- Outer half of a telescoping link in the shoulder chain of a worn arm support. Datum: the inner pivot, on the other half; x runs along the link.
- A tapered tongue enters from x = 12 mm: 13.8 × 28.6 mm there, 12.4 × 27.2 mm at its end, x = 77. It draws out 12 mm for packing.
- A sprung 11 mm button in the tongue, at x = 24, locks it. It reaches 11 mm forward of the mid-plane, and a finger presses it in by 4.4 mm.
- A 3 mm cross pin at x = 60, 4.5 mm behind the mid-plane, stops the travel.
- Outer pivot at x = 110: an 8 mm pin in two 10 mm bushes with 1 mm flanges, between cheeks 36.3 mm apart.
- Behind it, a parallel link leaves 10.2 mm from the mid-plane at full swing.
- Twist: 20 N m, shared with that link.
- 6,000 a year, for left and right.

Twist governs, so the part is a closed box round the tongue. If it takes half of the 20 N m, the shear is 10,000 / (2 × 559 × 2.3) = 4 MPa in the box, away from the button's hole. That suits moulded PA6-GF30.

The cavity starts at 14.1 × 28.9 mm and narrows by 0.6° a side. That releases the core and keeps the tongue snug along its length. The side walls are 3.1 mm thick, and the outside stays within 10.1 mm of the mid-plane, just clear of the parallel link.

A shallow hollow round the 11.2 mm button hole lets a fingertip press the button in. It needs a slide in the mould and leaves 2.3 mm of wall.

The knuckle is 34 mm high, so with both flanges it fits between the cheeks. Three slots split it into leaves and avoid a thick lump that would sink. The bush and pin bores are drilled in a jig. Top and bottom are alike, so one mould serves both sides.

The model, in CadQuery:

```python
"""Link sleeve."""

import math
import cadquery as cq

DRAFT = 0.6
LEAD_IN = 0.5


def tan(degrees):
    return math.tan(math.radians(degrees))


LINK = 110
BUSH_D = 10
KNUCKLE_R = 9.5
KNUCKLE_HALF = 17
LEAF_SLOT, LEAF_PITCH = 4.2, 8.7
SLEEVE_START = 12
FOLD_X = 24
FOLD_D = 11
FOLD_STOP = (60, 4.5)


def tile(w, h, r):
    return cq.Sketch().rect(w, h).vertices().fillet(r)


TONGUE_Y = 6.9
TONGUE_Z = 14.3


def fold_dish():
    """The hollow for the finger round the fold button."""
    plane = cq.Plane(origin=(FOLD_X + 1, -11, 0), xDir=(1, 0, 0), normal=(0, 1, 0))
    return cq.Workplane(plane).placeSketch(tile(22, 28, 7)).extrude(11 - 9.2, taper=30)


def leaf_slots():
    """Drafted slots between the leaves of the knuckle."""
    x0, x1 = LINK + 10, LINK - 18
    wide = (LEAF_SLOT + 1.4) / 2
    narrow = wide - (x0 - x1) * tan(DRAFT)
    return (
        cq.Workplane("XZ")
        .polyline([(x0, -wide), (x0, wide), (x1, narrow), (x1, -narrow)])
        .close()
        .extrude(15, both=True)
    )


def pivot_hole():
    """Reamed for a bush or a pin, and countersunk at both ends."""
    r, half = BUSH_D / 2, KNUCKLE_HALF
    return (
        cq.Workplane("XZ", origin=(LINK, 0, 0))
        .polyline([
            (0, -half - 1), (r, -half - 1), (r, -half), (r + LEAD_IN, -half), (r, -half + LEAD_IN),
            (r, half - LEAD_IN), (r + LEAD_IN, half), (r, half), (r, half + 1), (0, half + 1),
        ])
        .close()
        .revolve(360, (0, 0, 0), (0, 1, 0))
    )


def make_link_sleeve():
    grown = (LINK - SLEEVE_START) * tan(DRAFT)
    nose_r = KNUCKLE_R - 0.4
    start = cq.Workplane("YZ", origin=(SLEEVE_START, 0, 0))

    sleeve = start.placeSketch(
        tile(2 * (KNUCKLE_R + grown) - 0.8, 2 * (KNUCKLE_HALF + grown), 3)
    ).extrude(LINK + KNUCKLE_R - SLEEVE_START, taper=DRAFT)
    side_view = (
        cq.Workplane("XY")
        .moveTo(0, -12)
        .lineTo(LINK, -12)
        .lineTo(LINK, -nose_r)
        .threePointArc((LINK + nose_r, 0), (LINK, nose_r))
        .lineTo(LINK, 12)
        .lineTo(0, 12)
        .close()
        .extrude(20, both=True)
    )
    sleeve = sleeve.intersect(side_view)

    tongue = start.placeSketch(
        tile(2 * TONGUE_Y + 0.3, 2 * TONGUE_Z + 0.3, 0.5)
    ).extrude(LINK - 21 - SLEEVE_START, taper=DRAFT)
    sleeve = sleeve.cut(tongue)

    slot = leaf_slots()
    for k in (-1, 0, 1):
        sleeve = sleeve.cut(slot.translate((0, 0, k * LEAF_PITCH)))

    sleeve = sleeve.cut(fold_dish()).cut(pivot_hole())

    stop_hole = (
        cq.Workplane("XY")
        .center(*FOLD_STOP)
        .circle(2.97 / 2)
        .extrude(KNUCKLE_HALF + 1, both=True)
    )
    button_hole = (
        cq.Workplane("XZ", origin=(0, -6, 0))
        .center(FOLD_X, 0)
        .circle((FOLD_D + 0.2) / 2)
        .extrude(6)
    )
    return sleeve.cut(stop_hole).cut(button_hole)


result = make_link_sleeve()
```
